This piece closes the electronics tub of a robotic mower and carries the outer shell. Origin: lawn under the front axle's middle; y to the tail, z up, mm.
- Tub rim at z 150: x ±149, y −122.5 to 402, rear corners R130. A 3 mm silicone cord lies on it.
- Rim bosses, tops at z 152.3: (±28, −131), (±88, −131), (±157.5, −70), (±157.5, 70), (±157.5, 195), (±149, 319), (±77.5, 397.5).
- Shell posts, Ø8.4 with 3.9 mm screws from below, end at (±126, −131.5, 155.3), (±173, 155, 200), (±130, 374, 212). Post positions scatter by ±0.3%.
- A Ø12 height screw turns at (0, 246); the shell's knob must stay over it.
- Leads reach z 206 towards the tail.
- The steering's lug, 12 wide, z 192 to 202, lies 22 from (0, 366), straight towards the tail when the wheel is straight; it needs end stops beyond ±100° from there.
- Snap-in holes: Ø16 (±78, 120), Ø12 (±112, 122), Ø9 (100, 250).
- Hose-proof; 30,000 a year.

The lid must seal a long rim and also locate a second large moulding that never shrinks quite alike. Injection-moulded glass-filled PP gives a stiff 3 mm shell with all its features in one shot.

The flange rests on the bosses, which leaves the cord 2.3 mm: a squeeze of 23%. Fourteen ears take the screws outside the seal.

The roof rises to z 210, so its underside at 207 clears the leads. Three cross ribs, 6 mm deep, stiffen the flat part.

Each shell post drops into a funnel with a slotted hole, and every slot points at the height screw. The front posts are 398 mm from it, so 0.3% is ±1.2 mm; their 6.6 mm slots give a 3.9 mm screw ±1.35. Across the slots there is only ±0.45 at the front and ±0.25 elsewhere, which keeps the knob centred.

A collar under the roof holds the height screw's O-ring. Two curved ribs hang down to z 193.5 and stop the steering lug.

CAD program (CadQuery, mm):

```python
"""Lid. ."""

import math
import cadquery as cq

DRAFT = 1
FAR = 600


def pair(*points):
    """Each point and its mirror image across the centre line."""
    return [(side * p[0], *p[1:]) for p in points for side in (1, -1)]


def polar(radius, angle, centre=(0, 0)):
    return (centre[0] + radius * math.cos(math.radians(angle)), centre[1] + radius * math.sin(math.radians(angle)))


REAR_Y = 366
BIG = (3.9, 13, 3.1, 4.4, 8.4)
TUB_T = 3
TUB_X, TUB_FRONT, TUB_REAR, TUB_REAR_R = 149, -122.5, 402, 130
RIM_Z = 150
CORD_GAP = 2.3
LID_Z = RIM_Z + CORD_GAP
LID_TOP = 210
LID_PROFILE = [(-130, 160), (-80, 184, 60), (10, 204, 150), (110, LID_TOP, 150)]
LID_SCREWS = pair((28, -131), (88, -131), (157.5, -70), (157.5, 70), (157.5, 195), (149, 319), (77.5, 397.5))
SHELL_MOUNTS = pair((126, -131.5, LID_Z + TUB_T), (173, 155, 200), (130, 374, 212))
SHELL_SLOTS = 2 * [(6.6, 4.8)] + 4 * [(5.6, 4.4)]  # in the lid; all point at the height screw, so the knob stays over it however shell and lid shrink
VENT_D = 9
LOOM_SOCKETS = pair((78, 120))
LOOM_D = 16
COAX_SOCKETS = pair((112, 122))
COAX_D = 12
VENT = (100, 250)
GEAR_Z = (184, 192)
STOP_R = 22
STOP_ANGLES = (120, 155)
SPINDLE = (0, 246)
SPINDLE_D = 12
LID_SEAL_Z = LID_TOP - 7


def outline(*corners):
    """A polygon through (x, y) or (x, y, corner radius)."""
    points = [c[:2] for c in corners]
    sketch = cq.Sketch().polygon([*points, points[0]])
    for x, y, *radius in corners:
        if radius:
            sketch = sketch.reset().vertices(cq.selectors.NearestToPointSelector((x, y, 0))).fillet(radius[0])
    return sketch.reset()


def level(z, at=(0, 0)):
    """A level workplane at this height."""
    return cq.Workplane("XY", origin=(*at, z))


def bore(points, d, start, end):
    return level(start).pushPoints(points).circle(d / 2).extrude(end - start)


def turned(*profile, at=(0, 0)):
    """A profile of (radius, z) revolved about an upright axis."""
    return cq.Workplane("XZ", origin=(*at, 0)).polyline(profile).close().revolve(360, (0, 0), (0, 1))


def across(profile, half=FAR):
    """A side view (y, z) drawn right across the mower."""
    return cq.Workplane("YZ").placeSketch(profile).extrude(half, both=True)


def tub_plan(by):
    """The tub's outline, grown by this much."""
    x, front, rear = TUB_X + by, TUB_FRONT - by, TUB_REAR + by
    return outline((-x, front, 8 + by), (x, front, 8 + by), (x, rear, TUB_REAR_R + by), (-x, rear, TUB_REAR_R + by))


def wall_near(x, y):
    """The point of the tub's wall nearest to a point outside it."""
    centre = (math.copysign(TUB_X - TUB_REAR_R, x), TUB_REAR - TUB_REAR_R)
    if y > centre[1]:
        return polar(TUB_REAR_R, math.degrees(math.atan2(y - centre[1], x - centre[0])), centre)
    return max(-TUB_X, min(x, TUB_X)), max(y, TUB_FRONT)


def reach_to(point, width):
    """A strip of the rim from this point to the tub's wall."""
    x, y = point[:2]
    near_x, near_y = wall_near(x, y)
    length = math.hypot(x - near_x, y - near_y) + width
    angle = math.degrees(math.atan2(y - near_y, x - near_x))
    middle = ((x + near_x) / 2, (y + near_y) / 2)
    return level(LID_Z, middle).slot2D(length, width, angle).extrude(TUB_T, taper=DRAFT)


def lid_body(inset):
    start = LID_Z + 0.5 - inset
    body = level(start).placeSketch(tub_plan(-0.8 - inset)).extrude(LID_TOP + 5 - start, taper=2)
    side = outline((-FAR, 100), (-FAR, LID_PROFILE[0][1] - inset), *[(y, z - inset * (1.1 if y < 0 else 1), *r) for y, z, *r in LID_PROFILE], (FAR, LID_TOP - inset), (FAR, 100))
    return body.intersect(across(side))


def lid_tower(mount, grow):
    """A hollow post that the shell is screwed to from below."""
    x, y, z = mount
    top, bottom = z - TUB_T + grow, LID_Z + (1 if grow else -1)
    radius = 9.4 / 2 + grow
    foot = radius + (top - bottom) * math.tan(math.radians(0.6))
    return turned((0, bottom), (foot, bottom), (radius, top), (0, top), at=(x, y))


under = LID_TOP - TUB_T

# the rim, with an ear to each screw
lid = level(LID_Z).placeSketch(tub_plan(4.5)).extrude(TUB_T, taper=DRAFT)
for points, width in ((LID_SCREWS, 10), (SHELL_MOUNTS[:2], 16), (SHELL_MOUNTS[2:], 20)):
    for point in points:
        lid = lid.union(reach_to(point, width))

lid = lid.union(lid_body(0))
for mount in SHELL_MOUNTS[2:]:
    lid = lid.union(lid_tower(mount, 2.6))
lid = lid.cut(lid_body(TUB_T))
for mount in SHELL_MOUNTS[2:]:
    lid = lid.cut(lid_tower(mount, 0))

ribs = level(under + 0.5).pushPoints([(0, y) for y in (150, 200, 270)]).rect(289, 2).extrude(-6.5, taper=DRAFT)
lid = lid.union(ribs)

fin = outline((-75, 175), (70, 200), (70, LID_TOP - 0.5), (-20, LID_TOP - 0.5), (-75, 197))  # it screens the wheel arch
for point in pair((120, 0)):
    blade = level(170, point).rect(3, 160).extrude(55, taper=DRAFT)
    lid = lid.union(blade.intersect(across(fin)).cut(lid_body(TUB_T / 2)))

lid = lid.union(turned((1, LID_SEAL_Z), (10.2, LID_SEAL_Z), (10.3, under + 1), (1, under + 1), at=SPINDLE))
lid = lid.cut(bore([SPINDLE], SPINDLE_D + 0.2, LID_SEAL_Z - 1, LID_TOP + 1))
lid = lid.cut(bore([SPINDLE], SPINDLE_D + 3.3, LID_SEAL_Z - 1, LID_SEAL_Z + 2.6))
lid = lid.cut(bore(LID_SCREWS, BIG[3], LID_Z - 1, LID_Z + 4))

for (x, y, z), (length, width) in zip(SHELL_MOUNTS, SHELL_SLOTS):  # funnels that find the shell's posts, slotted for post and screw alike
    angle = math.degrees(math.atan2(y - SPINDLE[1], x - SPINDLE[0]))
    post = BIG[4] - BIG[0]
    lid = (
        lid.union(turned((0, z - 1), (7, z - 1), (6.9, z + 3), (6, z + 3), (4, z + 0.6), (0, z + 0.6), at=(x, y)))
        .cut(level(z, (x, y)).slot2D(length + post, width + post, angle).extrude(3, taper=-2))
        .cut(level(z - 4, (x, y)).slot2D(length, width, angle).extrude(5))
    )

# the steering's stops
top, bottom = under + 0.5, GEAR_Z[1] + 1.5
lean = (top - bottom) * math.tan(math.radians(DRAFT))
for side in (1, -1):
    ring = turned(
        (STOP_R - 1.5, top),
        (STOP_R + 1.5, top),
        (STOP_R + 1.5 - lean, bottom),
        (STOP_R - 1.5 + lean, bottom),
        at=(0, REAR_Y),
    )
    corners = [(0, REAR_Y), *(polar(40, 90 + side * angle, (0, REAR_Y)) for angle in STOP_ANGLES)]
    wedge = level(top).polyline(corners).close().extrude(bottom - top, taper=DRAFT)
    lid = lid.union(ring.intersect(wedge))

lid = lid.cut(bore(LOOM_SOCKETS, LOOM_D, under - 1, LID_TOP + 1))
lid = lid.cut(bore(COAX_SOCKETS, COAX_D, under - 1, LID_TOP + 1))
lid = lid.cut(bore([VENT], VENT_D, under - 1, LID_TOP + 1))

result = lid
```
